- The fixed half of the hinge between a desk compass's base and its lid. It also stops the opening lid.
- Datum: the hinge axis, at rim height. x runs along the axis, y away from the case, z down the base.
- Base wall: a flat 15.2 mm wide down to z = 4.3 and 11 mm wide from there to its end at z = 10, at y = −3.6, with M2 threads at x = ±4.3, z = 6.1. Screws are 6 mm under a 4 mm pan head and need 3 mm of thread. The rims must be adjustable flat before tightening.
- Hinge pin: 2 mm, fast in the lid's leaf, turning here.
- The lid's knuckles, radius 2 mm, fill x = 3.05 to 7.5 on both sides.
- Stop: at 96° of opening, against a face of the lid's leaf that lies 48° from the rim plane and reaches 4.9 mm from the axis.
- Load: 30 N pushing back the edge of the open lid, 80 mm above the axis.
- A compass needle is near.
- 1,500 a year.

The 30 N acts 86 mm above the screws, so the leaf must carry 2.6 N·m there. The screws leave 3 mm for the leaf's thickness. At the screw holes 10.2 mm of width remains, so the bending stress is 6 × 2580 / (10.2 × 3²) = 169 MPa. Hard-drawn C360 brass bears that, mills cleanly and leaves the needle alone.

One 6 mm knuckle in the middle runs between the lid's two, with 0.05 mm of play each side. Its eye is reamed to 2.03 mm for a greased, free fit. The gaps beside it clear the lid's knuckles by 0.3 mm and have 0.75 mm corners, which a small end mill leaves.

Below the knuckle, a heel reaches 3.3 mm out. Its face slopes at 48° through the hinge axis, so the two heels meet flat at 96°. The screw holes are 2.4 mm, which lets the leaf shift until the rims shut flat.

CAD program (FreeCAD, mm):

```python
"""Base leaf."""

from math import radians, tan

import FreeCAD as App
import Part
from FreeCAD import Vector

HINGE_Y = 41.2
HINGE_W = 15
KNUCKLE_R = 2
MIDDLE_W = 6
OPEN = 96
HEEL_Y, HEEL_L = 3.3, 4  # the open lid is past centre, and its weight holds the heels face to face
SEAT_Y = 37.6
LEAF_L = 9.5
LEAF_T = 3
LEAF_SUNK = 1.2
WEB_T = 1
GAP_L = 2.3
HINGE_EYE = 2.03
SCREW_X = 4.3
SCREW_Z = 6.1
SCREW_CLEAR = 2.4  # lets the leaves be set so that the rims shut flat
GAP_CORNER = 0.75  # round corners in the gaps between knuckles
BASE_FACE, HEEL_SLOPE = SEAT_Y - HINGE_Y, tan(radians(OPEN / 2))
BASE_GAPS = [(-HINGE_W, -MIDDLE_W / 2), (MIDDLE_W / 2, HINGE_W)]

side = -HINGE_W / 2
knuckle = Part.Arc(
    Vector(side, -KNUCKLE_R, 0),
    Vector(side, 0, -KNUCKLE_R),
    Vector(side, KNUCKLE_R, 0),
).toShape()
outline = Part.makePolygon([
    Vector(side, KNUCKLE_R, 0),
    Vector(side, KNUCKLE_R, KNUCKLE_R * HEEL_SLOPE),
    Vector(side, HEEL_Y, HEEL_Y * HEEL_SLOPE),
    Vector(side, HEEL_Y, HEEL_L),
    Vector(side, BASE_FACE + LEAF_T, HEEL_L),
    Vector(side, BASE_FACE + LEAF_T, LEAF_L),
    Vector(side, BASE_FACE, LEAF_L),
    Vector(side, BASE_FACE, LEAF_SUNK),
    Vector(side, -KNUCKLE_R, LEAF_SUNK),
    Vector(side, -KNUCKLE_R, 0),
])
profile = Part.Face(Part.Wire([knuckle] + outline.Edges))
part = profile.extrude(Vector(HINGE_W, 0, 0))
part = part.cut(Part.makeCylinder(HINGE_EYE / 2, HINGE_W, Vector(side, 0, 0), Vector(1, 0, 0)))

for start, end in BASE_GAPS:
    gap = Part.makeBox(
        end - start, 3 * KNUCKLE_R, LEAF_L,
        Vector(start, BASE_FACE + WEB_T, GAP_L - LEAF_L),
    )
    upright = [e for e in gap.Edges if abs(e.tangentAt(e.FirstParameter).z) > 0.9]
    part = part.cut(gap.makeFillet(GAP_CORNER, upright))

for x in (-SCREW_X, SCREW_X):
    screw = Part.makeCylinder(SCREW_CLEAR / 2, -BASE_FACE, Vector(x, 0, SCREW_Z), Vector(0, -1, 0))
    part = part.cut(screw)

result = part
Part.show(result)
```
